To teach positions, a robot carries a steel pointer on its tool face. This part fixes the pointer there, on the axis, and comes off when a gripper is fitted.

Datum: the tool face, on its axis.

- Tool face ISO 9409-1-31.5-4-M5: recess 20 mm H7, 6 mm deep; four M5 threads on a 31.5 mm circle, 10 mm deep; a 5 mm pin on the same circle, 45° from the threads, standing 6 mm proud.
- Pointer: M8 stud 11 mm long, under a flat shoulder of 13 mm diameter. Its first 3 mm are relieved to 6 mm diameter, the other 8 mm are threaded.
- Load: 50 N sideways at the tip, 76 mm above the shoulder.
- No screw head may stand out beside the pointer.
- Diameter up to 60 mm. 300 a year.

The tip is only as true as the holder, so the disc and its spigot are turned from 6061 bar. The spigot is 19.97 mm across and 4 mm long. It centres in the 20 mm recess and stays 2 mm off its floor, so the disc seats on the face.

The disc is 50 mm across and 8 mm thick. Four counterbores, 5.2 mm deep, sink the 5 mm heads of the M5 screws and leave 2.8 mm under them. The tool pin enters a 5.2 mm hole, which sets the angle while the spigot does the centring.

The M8 thread runs through disc and spigot, 12 mm in all. The pointer's 11 mm stud therefore never bottoms, and with the relief above its thread its shoulder pulls down on the face. That seat takes the 50 × 76 = 3,800 N mm from the tip.

The part in OpenSCAD (millimetres):

```openscad
// Pointer holder.

$fn = 96;

LEAD = 0.5;  // lead-in chamfer of pilots and seats, and the chamfer on the rims of round faces
PLAY = 0.03;  // comes off each spigot, twice that over 100 across
CLEARANCE = 5.5;
COUNTERBORE = 9.5;
TOOL_RECESS = 20;
TOOL_PCD = 31.5;
TOOL_PIN = 5;
HOLDER_D = 50;
HOLDER_THICK = 8;
HOLDER_SPIGOT = 4;
HOLDER_FLOOR = 2.8;
POINTER_THREAD = 8;
eps = 0.2;


// Evenly spaced, half a pitch off the X axis.
module circle_of(d, count) {
    for (k = [0 : count - 1])
        rotate([0, 0, (k + 0.5) * 360 / count])
            translate([d / 2, 0, 0])
                children();
}


module through_hole(d, z0, z1) {
    translate([0, 0, z0 - eps])
        cylinder(d = d, h = z1 - z0 + 2 * eps);
}


// Clearance holes with counterbores that leave floor under the heads.
module sunk_hole(thick, floor_thick) {
    translate([0, 0, floor_thick])
        cylinder(d = COUNTERBORE, h = thick - floor_thick + eps);
    through_hole(CLEARANCE, 0, floor_thick);
}


function spigot(d) = (d - PLAY * (d > 100 ? 2 : 1)) / 2;


module holder_profile() {
    r = spigot(TOOL_RECESS);
    polygon([
        [0, -HOLDER_SPIGOT],
        [r - LEAD, -HOLDER_SPIGOT],
        [r, -HOLDER_SPIGOT + LEAD],
        [r, 0],
        [HOLDER_D / 2 - LEAD, 0],
        [HOLDER_D / 2, LEAD],
        [HOLDER_D / 2, HOLDER_THICK - LEAD],
        [HOLDER_D / 2 - LEAD, HOLDER_THICK],
        [0, HOLDER_THICK]
    ]);
}


module holder_features() {
    // screw holes
    circle_of(TOOL_PCD, 4)
        sunk_hole(HOLDER_THICK, HOLDER_FLOOR);

    // pin hole
    translate([TOOL_PCD / 2, 0, 0])
        through_hole(TOOL_PIN + 0.2, 0, HOLDER_THICK);

    // pointer thread
    through_hole(POINTER_THREAD, -HOLDER_SPIGOT, HOLDER_THICK);
}


difference() {
    rotate_extrude()
        holder_profile();
    holder_features();
}
```
